- Job: clear cap over a robot's light display, touched by pupils every day.
- Datum: centre of the light board's top face, z up. The board's radius here is 30.3 mm.
- The deck above has a 57.3 mm hole. Its underside is at z 6.5 and the collar round the hole ends at z 9.5.
- A light grid of 20.5 mm radius stands on the board up to z 9.4.
- Round the grid, 24 lights sit on a 23.8 mm radius and must shine through too.
- The cap is put in from below, before the board, and must not come out upward.
- It has to survive falls of the 0.54 kg robot from 0.7 m.
- Indoor use; 2,000 a year.

Fingers and falls call for a tough clear plastic, so the cap is moulded in polycarbonate with 1.4 mm walls. It is a body of revolution open at the bottom, which a plain two-plate mould releases.

The upper part is 57 mm across and passes the deck's hole with 0.2 mm all round. Below it a wider skirt stands on the board. Its shoulder reaches about 1.5 mm under the deck, so the cap can't be pulled out, and lies 0.2 mm below it so that tolerances don't clamp the lens.

The flat field's underside is at z 9.6, 0.2 mm above the grid, so little light leaks from one well to the next. Over the outer lights the cap rises into a ring, 1.5 mm above the field. The gate sits at the skirt's foot, where the deck hides it.

CAD program (CadQuery, mm):

```python
"""Lens."""

import cadquery as cq

WALL = 2
DECK_Z = 79.5
CEILING_Z = DECK_Z - WALL
LENS_R, LENS_TOP_Z, LENS_FIELD_R, LENS_FIELD_Z, LENS_WALL = 28.5, 83.5, 20.5, 82, 1.4
LIGHT_BOARD_R, LIGHT_BOARD_TOP, LENS_PLAY = 30.3, 71, 0.2


def make_lens():
    """A clear cap: a raised ring round a flat field, and a skirt that the deck holds down on the light board."""
    top, field, step = LENS_TOP_Z - LIGHT_BOARD_TOP, LENS_FIELD_Z - LIGHT_BOARD_TOP, CEILING_Z - LIGHT_BOARD_TOP - LENS_PLAY
    inside = LENS_R - LENS_WALL
    half = (
        cq.Sketch()
        .polygon([(0, field), (LENS_FIELD_R, field), (LENS_FIELD_R + 3, top), (LENS_R - 2, top), (LENS_R - 0.1, top - 2), (LENS_R, step),
                  (LIGHT_BOARD_R - 0.1, step), (LIGHT_BOARD_R, 0), (LIGHT_BOARD_R - LENS_WALL, 0), (LIGHT_BOARD_R - LENS_WALL - 0.1, step - LENS_WALL),
                  (inside, step - LENS_WALL), (inside - 0.1, top - 2.6), (inside - 1.2, top - LENS_WALL), (LENS_FIELD_R + 3.3, top - LENS_WALL),
                  (LENS_FIELD_R + 0.3, field - LENS_WALL), (0, field - LENS_WALL), (0, field)])
        .vertices(cq.selectors.BoxSelector((1, step + 1, -1), (LENS_R, top + 1, 1)))
        .fillet(1.5)
        .reset()
    )
    return cq.Workplane("XZ").placeSketch(half).revolve(360, (0, 0, 0), (0, 1, 0))


result = make_lens()
```
